- Drives a rubber track of a slope mower.
- Track: pitch 80 mm, with its pitch line 8 mm outside its inner face. At each pitch a steel core stands 13 mm in from that face, 22 mm thick at its foot and 16 at its top. Between the cores are pockets 48 mm long, 30 wide and 10 deep. The guide horns leave 32 mm between them.
- Shaft: 30 mm in diameter and 49 long, from a shoulder 25 mm inboard of the track's middle. It has an 8 × 7 key, 40 long and sunk 4 mm, and an M10 thread in its end.
- The shaft turns at 67 rpm, and the track should run at about 0.8 m/s.
- Torque: 200 N m steady, 290 peak, both ways.
- Mud, stones, no lubrication.
- 800 a year.

Speed sets the teeth: 0.8 m/s at 67 rpm is about 720 mm a turn, or nine pitches of 80. I cast it in ductile iron with its teeth as they are, since rubber tracks don't need cut ones. Only the hub is machined.

The rounded tips stand at about 113.5 mm radius, 7 mm into the 10 mm pockets. The valleys have a flat floor 18 mm wide at a radius of 93.5, just clear of the cores' 16 mm tops. The rim is 24 mm wide, which leaves 4 mm to the horns on each side. It has 2° of draft from the middle plane, where the mould parts. Nine windows in the 14 mm web let mud through.

The hub is 60 mm in diameter and 50 long, 1 mm longer than the shaft, so that an end washer clamps it against the shoulder. The key is the tightest point. 290 N m at 15 mm is 19.3 kN, on 32 × 3 mm of flank: 201 MPa at peak and 139 in steady work. So the iron should yield at no less than 250 MPa.

The part in build123d (millimetres):

```python
"""Sprocket."""

import math
from build123d import *

def sin(a):
    return math.sin(math.radians(a))


def cos(a):
    return math.cos(math.radians(a))


def tan(a):
    return math.tan(math.radians(a))


KEY_W = 8
KEY_IN_HUB = 3.3
TRACK_T = 16
TRACK_PITCH = 80
CORE_R = 13
POCKET_DEEP = 10
SPROCKET_TEETH = 9
SPROCKET_R = SPROCKET_TEETH * TRACK_PITCH / 2 / math.pi - TRACK_T / 2  # to the track's inner face
SPROCKET_W, SPROCKET_WEB, SPROCKET_HUB, SPROCKET_HUB_L, SPROCKET_BORE = 24, 14, 60, 50, 30
CAST_DRAFT = 2


def outline(points):
    """A face through corners (x, y) or (x, y, radius)."""
    edges, ends = [], []
    for k, p in enumerate(points):
        here = Vector(p[:2])
        a, b = (Vector(points[k - 1][:2]) - here).normalized(), (Vector(points[(k + 1) % len(points)][:2]) - here).normalized()
        r, half = p[2] if len(p) > 2 else 0, a.get_angle(b) / 2
        ends.append((here + a * r / tan(half), here + b * r / tan(half)) if r else (here, here))
        if r:
            edges.append(Edge.make_three_point_arc(ends[-1][0], here + (a + b).normalized() * (r / sin(half) - r), ends[-1][1]))
    edges += [Edge.make_line(p[1], q[0]) for p, q in zip(ends, ends[1:] + ends[:1]) if (p[1] - q[0]).length > 1e-6]
    face = Face(Wire.combine(edges)[0])
    return face if face.normal_at().Z > 0 else -face


def turned(profile):
    """A solid of revolution about z, from corners (radius, z) or (radius, z, fillet)."""
    with BuildPart() as part:
        with BuildSketch(Plane.XZ):
            add(outline(profile))
        revolve(axis=Axis.Z)
    return part.part


def block(x0, x1, y0, y1, z0, z1):
    return Solid.make_box(x1 - x0, y1 - y0, z1 - z0, Plane((x0, y0, z0)))


def keyway(bore, width, deep, low, high):
    return block(0, bore / 2 + deep, -width / 2, width / 2, low, high)


def sprocket_blank(stock=0):
    """The casting, with a gap between two teeth on +x."""
    tip, root, step = SPROCKET_R + POCKET_DEEP - 2.5, SPROCKET_R - CORE_R - 0.05, 360 / SPROCKET_TEETH
    gap = [(tip * cos(13), -tip * sin(13), 5), (root, -11.5, 5), (root, 11.5, 5), (tip * cos(13), tip * sin(13), 5)]
    teeth = [(x * cos(step * k) - y * sin(step * k), x * sin(step * k) + y * cos(step * k), r) for k in range(SPROCKET_TEETH) for x, y, r in gap]
    hub, web, rim = SPROCKET_HUB / 2, SPROCKET_WEB / 2, root - 12
    with BuildPart() as half:
        with BuildSketch():
            add(outline(teeth))
        extrude(amount=SPROCKET_W / 2, taper=CAST_DRAFT)
        add(turned([(hub + 1, SPROCKET_W), (hub + 1, web, 3), (rim - 2, web, 3), (rim, SPROCKET_W)]), mode=Mode.SUBTRACT)
        add(turned([(0, 0), (hub + 1.5, 0), (hub + 1.5, web), (hub, SPROCKET_HUB_L / 2 + stock), (0, SPROCKET_HUB_L / 2 + stock)]))
        with BuildSketch():
            with PolarLocations((hub + rim) / 2 + 1, SPROCKET_TEETH, step / 2):
                SlotOverall(32, 18)
        extrude(amount=SPROCKET_W / 2, taper=-CAST_DRAFT, mode=Mode.SUBTRACT)
        mirror(about=Plane.XY)
    return half.part


end, r = SPROCKET_HUB_L / 2, SPROCKET_BORE / 2 + 0.01
with BuildPart() as sprocket:
    add(sprocket_blank())
    add(turned([(0, -end), (r + 1, -end), (r, 1 - end), (r, end - 1), (r + 1, end), (0, end)]), mode=Mode.SUBTRACT)
    add(keyway(SPROCKET_BORE, KEY_W, KEY_IN_HUB, -end, end), mode=Mode.SUBTRACT)

result = sprocket.part
```
